Where a motor's power lead leaves the housing, dust must stay out and the lead must not chafe on metal.

- Lead: round, 6 mm across, with a rubber jacket.
- Housing wall: 4 mm thick, with a 7.5 mm hole.
- A metal outlet is screwed flat onto the wall's outside. Its passage ends 15 mm from the wall; it is 7.5 mm across at its narrowest and widens outward to 8.5 mm.
- At the outlet's foot, facing the wall, is a recess 3.3 mm deep, 9.6 mm across at its mouth and 9.3 mm at its bottom.
- The piece is slid along the lead by hand before the outlet is screwed down.
- Surroundings: 0 to 40 °C, dry and dusty, some oil; the housing gets warm.
- Quantity: 20,000 a year.

One rubber sleeve with a collar does both jobs: the sleeve lines the metal, and the collar seals. NBR withstands oil and warmth, and compression moulding suits so simple a round shape.

The collar is 8.8 mm across and 3.8 mm high, and the outlet presses it down to 3.3 mm. Its volume is about 137 mm³, and the recess round the lead holds about 138 mm³. The rubber therefore all but fills the recess and bears on lead, wall and outlet, yet still lets the outlet seat on the wall.

The bore is 5.6 mm, so it grips the 6 mm lead. The sleeve is 7.4 mm across when free. The lead would swell it to about 7.7 mm, so it sits tight in the 7.5 mm hole. It runs 4 mm inward through the wall and 15 mm outward from it, so the lead touches metal at neither end.

The model, in OpenSCAD:

```openscad
// Power grommet.

$fn = 96;

SIZE = 80;
FRAME_REAR_BORE = 72;
POWER_NECK_H = 15;
GROMMET_BORE = 5.6;
GROMMET_D = 8.8;
GROMMET_L = 3.8;
GROMMET_SLEEVE_D = 7.4;
wall = (SIZE - FRAME_REAR_BORE) / 2;
height = POWER_NECK_H;
eps = 0.01;

difference() {
    union() {
        translate([0, 0, -wall])
            cylinder(d = GROMMET_SLEEVE_D, h = wall + height);
        cylinder(d = GROMMET_D, h = GROMMET_L);
    }
    translate([0, 0, -wall - eps])
        cylinder(d = GROMMET_BORE, h = wall + height + 2 * eps);
}
```
